For a toy robot's right fist we need the shell that forms the back of the hand, 200,000 a year. Taking the wrist's centre on the seam between both fist shells as datum, the forearm's end wall reaches from there to 1.7 mm above, with an opening 10.3 mm from front to back at the seam and 4.75 mm outward from it, and gate scars up to 0.4 mm high stand on its underside 6.9 mm behind the centre; the palm shell brings a 1.9 mm pin, 3 mm long, 3 mm behind and 6 mm below, and an accessory grip 6.5 mm wide and 3.5 mm high enters from the front, centred on the seam 11.4 mm below. A child may pull the fist with 67 N, shared by both shells, and the fist must not turn in the arm.

The shell hangs in the forearm by a 10 mm wide neck under a 12.6 mm flange, which reaches more than 1 mm past the opening on each free side. The rectangular neck stops it turning. Half the pull, 33.5 N, on the neck's 21 mm² is 1.6 MPa, low for ABS.

It is injection moulded and parted at the seam. The neck and the accessory opening lean 4 degrees there, where the mould halves shut on each other.

Four fingers at 5 mm pitch stand up to 9.5 mm deep. Solid, they would sink, so each is cored 2.9 mm wide at the seam, narrowing to 2.3 mm at the deepest, and the hand behind them is hollow with a 1.6 mm wall.

A boss with a 2 mm hole takes the palm shell's pin and sets where the halves meet for cementing. One round pin does not stop them turning on each other, so a nest must hold them square until the cement sets. The front opening is 7 mm wide over both halves, and a shallow pocket behind the neck clears the gate scars.

The part in CadQuery (millimetres):

```python
"""Right fist outer."""

import math
import cadquery as cq

WALL = 1.6
DRAFT = 1.0
RIB_DRAFT, SHUT_OFF = 0.6, 4  # the second is the lean of an opening where the halves of its mould shut on each other
LEAN, RIB_LEAN = math.tan(math.radians(DRAFT)), math.tan(math.radians(RIB_DRAFT))
HAND = [(-15.6, -6.5, 6, 5, 0.4, 0.4), (-13.6, -9, 8.8, 8.2, 0.5, 0.5), (-9, -10.4, 10.4, 10.2, 0.55, 0.55), (-4, -10.2, 10.2, 10, 0.45, 0.45), (0.5, -9.4, 9.4, 9, 0.3, 0.3)]
FINGER_W, FIST_L, FIST_SOCKET = 5, 18.4, (7, 4.2)
FINGERS = [(0, 8), (-0.3, 9.5), (0.2, 9.3), (1.2, 7.6)]  # how much shorter, and depth at the back
PEG_D = 2
FIST_NECK, FIST_FLANGE, WRIST_WALL, FIST_SOCKET_Z, FIST_PEG = (9.2, 10), 12.6, 1.7, -11.4, (3, -6)
ARM_GATE_Y, GATE_POCKET = FIST_NECK[1] / 2 + 1.9, (2.6, 1.6, 0.5)  # behind its neck, under the cuff, each fist has a pocket for the scars of the arm's gates


def beyond(point, normal):
    """All that lies on one side of a plane."""
    return cq.Workplane(cq.Plane(origin=point, normal=normal)).rect(600, 600).extrude(300)


def tapered(origin, w, h, length, draft=DRAFT):
    """A w by h block that runs along x from its origin and narrows by the draft."""
    return cq.Workplane("YZ", origin=origin).rect(w, h).extrude(length, taper=draft)


def screw_boss(y, z, d, length=40):
    """A boss 2 d across with a hole of 0.8 d all the way, here for the palm shell's pin; it widens from the seam toward the wall that carries it."""
    return (
        cq.Workplane("XY", origin=(0, y, z))
        .polyline([(0, 0.4 * d), (0, d), (length, d + length * LEAN), (length, 0.4 * d - length * RIB_LEAN)])
        .close()
        .revolve(360, (0, 0, 0), (1, 0, 0))
    )


def stations(rows, count):
    """Rows at even steps, on curves that pass through the given rows and never overshoot them."""
    steps = [math.hypot(b[0] - a[0], max(abs(v - u) for u, v in zip(a[1:4], b[1:4]))) for a, b in zip(rows, rows[1:])]
    rates = [[(v - u) / h for u, v in zip(a, b)] for a, b, h in zip(rows, rows[1:], steps)]
    slopes = [rates[0], *([2 * p * q / (p + q) if p * q > 0 else 0 for p, q in zip(a, b)] for a, b in zip(rates, rates[1:])), rates[-1]]
    out = []
    for i in range(count):
        s, k = i * sum(steps) / (count - 1), 0
        while k < len(steps) - 1 and s > steps[k]:
            s, k = s - steps[k], k + 1
        t, h = s / steps[k], steps[k]
        out.append([(1 + 2 * t) * (1 - t) ** 2 * a + t * (1 - t) ** 2 * h * p + t * t * (3 - 2 * t) * b + t * t * (t - 1) * h * q for a, b, p, q in zip(rows[k], rows[k + 1], slopes[k], slopes[k + 1])])
    return out


def hull(rows, inset, count=13, past=0.4):
    """Half a lofted skin, set in by inset and running a little past its seam."""
    rows, wires = stations(rows, count), []
    for k, (t, a0, a1, deep, full0, full1) in enumerate(rows):
        before, after = rows[max(k - 1, 0)], rows[min(k + 1, count - 1)]
        slopes = [way * (after[i] - before[i]) / (after[0] - before[0]) for i, way in ((1, -1), (2, 1), (3, 1))]
        mean = sum(slopes) / 3
        shift = inset * mean / math.hypot(1, mean)
        grow = [s * shift - inset * math.hypot(1, s) for s in slopes]
        a0, a1, deep = a0 - grow[0], a1 + grow[1], deep + grow[2] + past
        middle, half, poles = (a0 + a1) / 2, (a1 - a0) / 2, []
        for way, full, slope in ((-1, full0, slopes[0]), (1, full1, slopes[1])):
            rise, shoulder = 0.63 + 0.43 * full, 0.5 + 0.42 * full
            lean = 1.5 * LEAN * rise * deep * min(math.hypot(1, slope), 4)
            poles += [(middle + way * half, 0), (middle + way * (half - lean), rise * deep), (middle + way * shoulder * half, (1.6 - rise / 2) * deep)][::-way]
        points = [cq.Vector(d - past, a, t + shift) for a, d in poles]
        wires.append(cq.Wire.assembleEdges([cq.Edge.makeBezier(points), cq.Edge.makeLine(points[-1], points[0])]))
    return cq.Workplane(obj=cq.Solid.makeLoft(wires))


def knuckle(y, width, z0, z1, deep, round_end, round_root, edge):
    """A rounded slice of a fist, from its seam outward."""
    return (
        tapered((-2, y, (z0 + z1) / 2), width, z1 - z0, deep + 2, 2)
        .faces(">X").edges("|Y").edges("<Z").fillet(round_end)
        .faces(">X").edges("|Y").edges(">Z").fillet(round_root)
        .faces("<Y or >Y").edges("not <X").fillet(edge)
        .cut(beyond((0, 0, 0), (-1, 0, 0)))
    )


def hand(inset):
    """The back of the left hand."""
    return hull(HAND, inset, 8).cut(beyond((0, 0, 0), (-1, 0, 0)))


def fist_skin():
    """Half a left fist; the origin is the middle of the wrist and the fingers point down."""
    skin = hand(0)
    for k, (short, deep) in enumerate(FINGERS):
        skin = skin.union(knuckle((k - 1.5) * FINGER_W, FINGER_W + 1.2, short - FIST_L, -7.4, deep, 6.4, 2.3, 1.9))
    return skin.cut(beyond((0, 0, -0.1), (LEAN, 0, 1)))


def fist_outside():
    return (
        fist_skin()
        .union(tapered((0, 0, 0.8), FIST_NECK[1], 3.4, FIST_NECK[0] / 2, SHUT_OFF))
        .union(tapered((0, 0, WRIST_WALL + 0.85), FIST_FLANGE, 1.5, FIST_FLANGE / 2 - 0.4))
    )


def fist_inside():
    room = hand(WALL).cut(beyond((0, 0, -1.7), (LEAN, 0, 1)))
    room = room.union(knuckle(0, 16.2, -15.8, -8.6, 5.6, 4.4, 1.2, 1))
    for k, (short, deep) in enumerate(FINGERS):
        room = room.union(knuckle((k - 1.5) * FINGER_W, 3, short - FIST_L + WALL, -9, deep - WALL, 4.8, 1, 0.9))
    return (
        room
        .union(tapered((0, 0, 0.5), FIST_NECK[1] - 2.6, 7, FIST_NECK[0] / 2 - 1.3, SHUT_OFF))
        .union(tapered((0, -10, FIST_SOCKET_Z), 7, FIST_SOCKET[1] + 0.2, FIST_SOCKET[0] / 2, SHUT_OFF))  # the socket's edges lean
        .union(tapered((0, ARM_GATE_Y, -0.15), GATE_POCKET[0], 2 * GATE_POCKET[2], GATE_POCKET[1], SHUT_OFF))
        .cut(screw_boss(*FIST_PEG, PEG_D / 0.8, 12))
    )


def make_left_fist_outer():
    return fist_outside().cut(fist_inside())


result = make_left_fist_outer().mirror("YZ")
```
